This is the port control surface of a 0.94 kg tailless drone; it steers both pitch and roll.

- Datum: on the hinge line in the top skin, at the control horn. X outboard along the hinge, Y aft, Z up from the surface's top.
- The wing ends in an upright face 0.5 mm ahead of the hinge. Its top slopes 4.2° down aft, and its trailing line lies at Y 55.
- Swing ±20°, hung on cloth tape above and below.
- Outboard, the wing's cut-out ends at X 227 on the hinge and leans 17° outboard going aft.
- Propeller tips pass near X -92, Y 58. Keep 20 mm away.
- The horn's backing pad, 40 × 16 × 2 mm, is centred on Y 14. Its two 4.8 mm posts stand at X ±6.5, Y 12, and rise 6 mm to the top skin.
- A carbon strip, 270 × 3 × 1 mm, stiffens it.
- Pushrod force: 14 N, 15 mm above the top.
- The presses fill nothing under 3 mm.
- 500 a year.

Weight behind the hinge invites flutter, so the elevon is moulded bead foam with the stiffness added where it is needed. It is 10.6 mm deep just behind the bevel and tapers to 3.2 mm at the trailing edge, just above what the presses fill.

A 32° bevel under the hinge gives room to swing down. The top's 4.2° slope and the 20° throw use up 24°, which leaves about 8°. The front edge stands 0.5 mm behind the hinge, for a 1 mm gap in all.

The inner end is cut on a slant, from X -101 at the front to X -47 at the back. That keeps it over 30 mm from the propeller's tips.

A recess underneath leaves 5.9 mm of foam over the backing pad, and two 5 mm holes let its posts through, so the horn's screws clamp on nylon and don't crush foam. A 1.1 mm slit at Y 25, open below, takes the carbon strip on edge, its stiffest way.

The part in FreeCAD (millimetres):

```python
"""Port elevon. Its top is the XY plane, and the hinge line the X axis."""

from math import atan, cos, degrees, radians, tan
import FreeCAD as App
import Part
from FreeCAD import Vector

CHORD_Z = 45
TE_Y, TE_SWEEP = 292, 17
TE_THICK = 3.2
TOP_SLOPE = 4
UNDER_SLOPE = 4.5
NOTCH_X = 105
ELEVON_CHORD = 55
ELEVON_TIP_X = 422
ELEVON_ROOT_X = 147
HINGE_GAP = 1
ELEVON_BLUNT = -101  # the inner point ends here
BEVEL = 32  # under the hinge; it leaves 8 degrees at full down throw
TAPE = (310, 19, 0.1)
STIFFENER, STIFFENER_AT = (270, 1, 3), (80, 25)
HORN_X = 207  # where the horn stands on the hinge, out from the drone's centreline
HORN_BASE_Y = 12
HORN_SCREW_X = 6.5
PAD_SIZE = (40, 16, 2)
PAD_DEPTH = 6
PAD_POST_D = 4.8
GLUE = 0.1
SLOPE_TE = tan(radians(TE_SWEEP))
HINGE_RUN = ELEVON_CHORD / cos(radians(TE_SWEEP))
HINGE_Z = CHORD_Z + TE_THICK / 2 + HINGE_RUN * tan(radians(TOP_SLOPE))
ELEVON_DROOP = degrees(atan((HINGE_Z - CHORD_Z - TE_THICK / 2) / ELEVON_CHORD))


def trailing(x):
    return TE_Y + SLOPE_TE * x


def hinge_y(x):
    return trailing(x) - HINGE_RUN


def hinge_frame(side):
    """On the hinge at the horn: X along it, Y aft. side is 1 for port, -1 for starboard."""
    return App.Placement(Vector(side * HORN_X, hinge_y(HORN_X), HINGE_Z),
                         App.Rotation(Vector(0, 0, 1), side * TE_SWEEP))


def point(frame, x=0.0, y=0.0, z=0.0):
    return frame.multVec(Vector(x, y, z))


def stiffener_depth():
    return (ELEVON_CHORD - STIFFENER_AT[1]) * tan(radians(TOP_SLOPE + UNDER_SLOPE))


local = lambda x, y: point(hinge_frame(1).inverse(), x, y)
wedge = tan(radians(ELEVON_DROOP)) + tan(radians(UNDER_SLOPE)) / cos(radians(TE_SWEEP))
thick = lambda y: TE_THICK + (ELEVON_CHORD - y) * wedge
heel = HINGE_GAP / 2 + thick(0) * tan(radians(BEVEL)) / (1 + wedge * tan(radians(BEVEL)))
corners = [local(NOTCH_X - 2, hinge_y(NOTCH_X) - 5), local(ELEVON_TIP_X, hinge_y(ELEVON_TIP_X) - 5),
           local(ELEVON_TIP_X, trailing(ELEVON_TIP_X) + 5), local(ELEVON_ROOT_X + 2, trailing(ELEVON_ROOT_X) + 5)]

section = [Vector(ELEVON_BLUNT, y, z) for y, z in (
    (HINGE_GAP / 2, 0), (heel, -thick(heel)), (ELEVON_CHORD, -TE_THICK), (ELEVON_CHORD, 0))]
part = Part.Face(Part.makePolygon(section + section[:1])).extrude(Vector(300 - ELEVON_BLUNT, 0, 0))
lower_edge = [e for e in part.Edges
              if abs(e.CenterOfMass.y - ELEVON_CHORD) < 1e-3 and abs(e.CenterOfMass.z + TE_THICK) < 1e-3]
part = part.makeFillet(2, lower_edge)

outline = [Vector(c.x, c.y, -20) for c in corners]
part = part.common(Part.Face(Part.makePolygon(outline + outline[:1])).extrude(Vector(0, 0, 40)))

pad_width = PAD_SIZE[0] + 1
part = part.cut(Part.makeBox(pad_width, STIFFENER_AT[1], 10,
                             Vector(-pad_width / 2, 0, TAPE[2] - PAD_DEPTH - 10)))
for x in (HORN_SCREW_X, -HORN_SCREW_X):
    part = part.cut(Part.makeCylinder(PAD_POST_D / 2 + GLUE, 20, Vector(x, HORN_BASE_Y, -10)))

slot_length, slot_width = STIFFENER[0] + 1, STIFFENER[1] + GLUE
part = part.cut(Part.makeBox(slot_length, slot_width, 10,
                             Vector(STIFFENER_AT[0] - slot_length / 2, STIFFENER_AT[1] - slot_width / 2,
                                    -stiffener_depth() + GLUE / 2 - 10)))

result = part.removeSplitter()
Part.show(result)
```
